- An answer key on a toy's remote, pressed by a child's thumb.
- Datum: the inside face of the remote's front wall, which is 2 mm thick.
- Opening in that wall: 15 x 6.3 mm with fully round ends.
- Behind it, 4.6 mm from the datum, lies a circuit board with a rubber dome 3.6 mm high and 4 mm across its top. The dome should be squeezed by 0.1 mm at rest.
- Stroke 0.8 mm, about 0.9 N. The key must stay above the outer face when fully pressed, and must not fall out or jam.
- Sticky fingers, indoor play.
- Four per remote make 240,000 a year.

The key is a hollow ABS cap, injection moulded in its own colour so that wear doesn't show. It measures 14.5 x 5.8 mm, which leaves 0.25 mm of play on each side of the opening.

It rises 3.6 mm from the wall's inside face, so it stands 1.6 mm proud at rest and 0.8 mm when pressed. A flange 0.8 mm wider all round bears on the inside of the wall and keeps the key in. The flange is 1.1 mm thick: with the 3.6 mm dome that makes 4.7 mm in a room of 4.6 mm, the preload asked for.

The side walls are 1.1 mm and the top 1.4 mm, thin enough not to sink by themselves. A hollow cap would leave the dome's middle unsupported, so a web 1.2 mm thick crosses it and presses there. That web is too thick as drawn: with its draft it meets the top at 1.27 mm, 90% of the top's thickness where 50 to 60% is usual, and can leave a sink mark across the key's face. It must be thinned to 0.7 mm, which makes 0.77 mm or 55% at the top, before the mould is cut. The sides lean by 1 degree, and the top edge is rounded by 0.7 mm.

CAD program (build123d, mm):

```python
"""Oval key."""

from build123d import *

DRAFT = 1
BORE_DRAFT = 0.6
KEY_FLANGE = 1.1
KEY_WALL = 1.1
OVAL_KEY = (14.5, 5.8)
REMOTE_KEY_H = 5


def polygon(points, radius=0):
    with BuildSketch() as outline:
        Polygon(*points, align=None)
        if radius:
            fillet(outline.vertices(), radius)
    return outline.face()


def rounded(width, height, radius=0):
    return polygon([(-width / 2, -height / 2), (width / 2, -height / 2), (width / 2, height / 2), (-width / 2, height / 2)], radius)


def stadium(length, width):
    with BuildSketch() as outline:
        SlotOverall(length, width)
    return outline.face()


def grown(outline, by):
    return Face(outline.outer_wire().offset_2d(by, Kind.INTERSECTION)) if by else outline


def drafted(outline, z0, z1, lean=DRAFT, edge=0):
    """The outline, true at z0, drawn to z1. It narrows by lean (widens, if that is negative); edge rounds the far end."""
    way = Vector(0, 0, z1 - z0)
    block = Solid.extrude(Pos(0, 0, z0) * outline, way)
    if lean:
        block = block.draft(block.faces() - block.faces().filter_by(Plane.XY), Plane((0, 0, z0), z_dir=way), lean)
    if edge:
        block = block.fillet(edge, block.faces().sort_by(Axis((0, 0, 0), way))[-1].edges())
    return block


def rib(x0, x1, y0, y1, z0, z1, lean=-BORE_DRAFT):
    """A rib or block, true at its free end z0, that thickens toward its root z1."""
    return drafted(Pos((x0 + x1) / 2, (y0 + y1) / 2) * rounded(abs(x1 - x0), abs(y1 - y0)), z0, z1, lean)


outline = stadium(*OVAL_KEY)
flange = grown(stadium(*OVAL_KEY), 0.8)
height = REMOTE_KEY_H - 1.4

with BuildPart() as key:
    add(drafted(flange, 0, -KEY_FLANGE, 0))
    add(drafted(outline, 0, height, DRAFT, 0.7))
    add(drafted(grown(outline, -KEY_WALL), -KEY_FLANGE, height - 1.4) - rib(-0.6, 0.6, -20, 20, -KEY_FLANGE, height), mode=Mode.SUBTRACT)

result = key.part
```
